**Job:** carry both landing legs of a 13 kg drone and spread their load into a thin plastic fuselage.

**Interfaces**, from the centreline, the station aft of the nose and one height datum, in mm:
- Leg roots: flat, 5 thick and 36 wide, bearing at height 106. Each takes four M5 screws, at 12 and 50 from the centre and stations 322 and 342. The legs leave the support 62 from the centre.
- Belly: outside at height 110, 1.5 thick, with an opening 124.6 × 40.6 centred on station 332.
- Plywood floor: underside at height 138.

**Load:** at touch-down each foot pushes up with 480 N, 122 outboard of the point where its leg leaves the support and 45 ahead of station 332.

**Use:** wet grass; legs are replaced in the field. 40 a year.

Each leg brings 480 N × 122 mm = 59 N m sideways and 480 N × 45 mm = 22 N m fore and aft, which must reach the shell and the floor without a hard spot. The block fits a curved belly below and a flat floor above, so I print it in PA12 powder and bond it to both.

A pad passes through the belly opening and stands at least 4 mm below the skin, so the legs bear on the block alone. Inside, the block reaches 8 mm further out at each end and 4 mm further fore and aft, which gives a glued flange round the opening.

The legs pry about the pad's edge, so the inner screws take most: about 550 N each. Brass M5 inserts 10 mm long spread that over 188 mm², 3 MPa. As the feet stand ahead, the rear screws take more than the front ones; if they took it all, the inner one would pull 1100 N, 6 MPa, which PA12 still holds. Their holes are blind, which keeps water out.

Six pockets from above take out weight and leave ribs of 2.5 and 3 mm over 14 mm of solid pad.

The part in CadQuery (millimetres):

```python
"""Gear block."""

import math
import cadquery as cq

HULL = 1.5
PLY = 3
BOND, BEAD = 0.15, 0.3  # glue line, and what the bead along the keel adds to it
INSERT = {3: 6, 4: 8, 5: 10}  # length of the heat-set insert for each thread
FUSELAGE = [
    (0, 5, 190, 195, 200, 2, 2),
    (20, 26, 171, 195, 219, 2, 2.1),
    (65, 59, 146, 195, 247, 2.05, 2.3),
    (150, 94, 121, 195, 277, 2.1, 2.7),
    (220, 107, 113, 195, 291, 2.1, 2.8),
    (300, 110, 110, 195, 299, 2.1, 2.8),
    (425, 104, 110, 197, 301, 2.1, 2.8),
    (540, 92, 118, 203, 296, 2.1, 2.8),
    (660, 71, 138, 208, 287, 2.1, 2.6),
    (750, 58, 153, 208, 277, 2.1, 2.3),
    (940, 42, 170, 208, 256, 2.1, 2.1),
    (1110, 34, 175, 208, 244, 2.1, 2.1),
    (1180, 33, 176, 208, 241, 2.1, 2.1),
    (1240, 25, 178, 208, 237, 2.1, 2.1),
    (1300, 5, 184, 208, 229, 2.1, 2.1),
]
HULL_STATIONS = [0, 4, 9, 15, 22, 31, 42, 55, 70, 88, 108, *range(130, 1300, 24), 1300]
FLOOR_Z = 141  # top face
LEG_S = 332
LEG_X = 62
LEG_Z = 106
LEG_SCREWS = [(x, y) for x in (-12, -50) for y in (-10, 10)]
GEAR_PAD, GEAR_HALF = 20, 24  # half lengths of the block outside and inside the belly
Y, Z = cq.Vector(0, 1, 0), cq.Vector(0, 0, 1)


def curve(rows, v):
    """The other columns at v, on smooth curves through the rows that never overshoot them."""
    steps = [b[0] - a[0] for a, b in zip(rows, rows[1:])]
    rates = [[(q - p) / h for p, q in zip(a[1:], b[1:])] for a, b, h in zip(rows, rows[1:], steps)]
    slopes = [rates[0], *([3 * (g + h) / ((2 * h + g) / p + (h + 2 * g) / q) if p * q > 0 else 0 for p, q in zip(a, b)]
                          for a, b, g, h in zip(rates, rates[1:], steps, steps[1:])), rates[-1]]
    k = min(sum(row[0] <= v for row in rows[1:]), len(steps) - 1)
    h, t = steps[k], (v - rows[k][0]) / steps[k]
    return [(1 + 2 * t) * (1 - t) ** 2 * a + t * (1 - t) ** 2 * h * p + t * t * (3 - 2 * t) * b + t * t * (t - 1) * h * q
            for a, b, p, q in zip(rows[k][1:], rows[k + 1][1:], slopes[k], slopes[k + 1])]


def round_point(rows, s, turn):
    half, low, mid, high, above, below = curve(rows, s)
    c, n = math.cos(turn), math.sin(turn)
    power, height = (above, high - mid) if n >= 0 else (below, mid - low)
    r = (abs(c) ** power + abs(n) ** power) ** (-1 / power)
    return cq.Vector(half * r * c, 0, mid + height * r * n)


def round_half(rows, s, side, inset, count=12):
    """The upper (1) or lower (-1) half of a section from right to left, inset square to the surface."""
    points = []
    for k in range(count + 1):
        turn = side * math.pi * k / count
        run = round_point(rows, s, turn + 1e-4) - round_point(rows, s, turn - 1e-4)
        normal = cq.Vector(run.z, 0, -run.x if 0 < k < count else 0).normalized()
        slope = (round_point(rows, s + 0.5, turn) - round_point(rows, s - 0.5, turn)).dot(normal)
        bead = BEAD * min(math.sin(turn), 0) ** 16
        points.append(round_point(rows, s, turn) - normal * ((inset + bead) * math.hypot(1, slope)) - Y * s)
    return points


def round_arc(points, side):
    step = (points[1] - points[0]).Length
    return cq.Edge.makeSpline(
        points,
        tangents=[Z * (side * step), Z * (-side * step)],
        parameters=list(range(len(points))),
        scale=False,
    )


def round_section(rows, s, inset):
    return cq.Wire.assembleEdges([round_arc(round_half(rows, s, side, inset), side) for side in (1, -1)])


def hull(inset, s0, s1):
    """The fuselage's body, inset, from a little ahead of s0 to a little behind s1."""
    sections = [round_section(FUSELAGE, s, inset) for s in HULL_STATIONS if s0 - 40 <= s <= s1 + 40]
    return cq.Workplane(obj=cq.Solid.makeLoft(sections))


LEG_SEATS = [(side * (LEG_X + x), y) for side in (1, -1) for x, y in LEG_SCREWS]

base = cq.Workplane("XY", origin=(0, -LEG_S, LEG_Z))

inside = hull(HULL + BOND, LEG_S - GEAR_HALF, LEG_S + GEAR_HALF).intersect(
    base.box(2 * (LEG_X + 8), 2 * GEAR_HALF, FLOOR_Z - PLY - LEG_Z, centered=(True, True, False))
)
pad = (
    base.box(2 * LEG_X, 2 * GEAR_PAD, FLOOR_Z - PLY - 5 - LEG_Z, centered=(True, True, False))
    .edges("|Z")
    .fillet(3.8)
)
pockets = (
    cq.Workplane("XY", origin=(0, -LEG_S, LEG_Z + 14))
    .rarray(39, 22, 3, 2)
    .rect(36.5, 19)
    .extrude(30)
    .edges("|Z")
    .fillet(3)
)

thread = 5
inserts = base.pushPoints(LEG_SEATS).circle((thread + 1) / 2).extrude(INSERT[thread])
screws = base.pushPoints(LEG_SEATS).circle((thread + 0.4) / 2).extrude(INSERT[thread] + 2.5)

result = inside.union(pad).cut(pockets).cut(inserts).cut(screws)
```
